When a palletizing robot's arm swings too far about its upright elbow axis, its side strikes a rubber pad on a V-shaped steel plate. This part stiffens that plate from behind at its lower end, level with the arm's underside.

Seen from above, with the elbow axis as datum, the V's rear face has a short flat 148 mm from the axis. From there its two flanks run back at 48 degrees to the centre line, as far as two side plates whose inner faces are 270 apart. The bends have an inside radius of 10. A seat plate already holds the V's upper edge, about 100 mm higher. A runaway arm pushes on one pad, 124 mm wide and centred 188 mm along the flank from the axis, with 27 kN on average. The plates around it are steel. Below this part lies a cable tray, whose four screws stand 230.5 and 260.5 mm behind the axis, 20 to either side of the centre line, and are driven from above. Sixty a year.

The push lands between the seat plate above and this web below, and about 0.6 of it, 16 kN, comes down here. A flat plate set edge-on behind the V meets it in its own plane, where it is stiffest, and passes it on to the side plates.

I make it of 8 mm S235. Behind a 124 mm wide pad the bearing stress is 16,000 / (124 × 8) = 16 MPa. The front edge follows the V's rear face, bends included, and the ends lie against both side plates, so every joint is a plain fillet weld.

The rear is cut out, so that a key can reach the tray's screws from above. That leaves a band 57 mm deep in the middle, about 25 at its narrowest behind each flank and up to 48 toward the sides. Whether that band stays straight in a full runaway is to be tested. One laser cut makes the shape, and tumbling takes off the sharp edges.

CAD program (CadQuery, mm):

```python
"""Prow web."""

import math
import cadquery as cq

CHEEK_Y = 145
CHEEK_T = 10
PROW_T = 8
PROW_FLAT = 140
PROW_BEND = 10
PROW_ANGLE = 132
PROW_WEB, PROW_NOTCH = (285, 100), (205, 45)  # backs the prow at the height of the arm's belly
STOP_PAD_T = 29
ARM_W = 120


def along_stop(run, out=0):
    """A place on the prow's flank, about the elbow's axis: run along the folded arm."""
    a, off = math.radians(180 - PROW_ANGLE), ARM_W / 2 + STOP_PAD_T - out
    return (run * math.cos(a) + off * math.sin(a), run * math.sin(a) - off * math.cos(a))


def prow_inside():
    """The end and the knee of the prow's inner face, on the +y side."""
    a, off = math.radians(180 - PROW_ANGLE), ARM_W / 2 + STOP_PAD_T
    end = (CHEEK_Y - CHEEK_T + off * math.cos(a)) / math.sin(a)
    knee = (PROW_FLAT + PROW_T - (off + PROW_T) * math.sin(a)) / math.cos(a)
    return [along_stop(end, -PROW_T), along_stop(knee, -PROW_T)]


inside = prow_inside()
half = [PROW_NOTCH, PROW_WEB, (PROW_WEB[0], CHEEK_Y - CHEEK_T), (inside[0][0] + PROW_T, CHEEK_Y - CHEEK_T), *inside]
web = (
    cq.Workplane("XY")
    .polyline(half + [(x, -y) for x, y in half[::-1]])
    .close()
    .extrude(PROW_T)
    .edges("|Z and <X")
    .fillet(PROW_BEND)
)

result = web
```
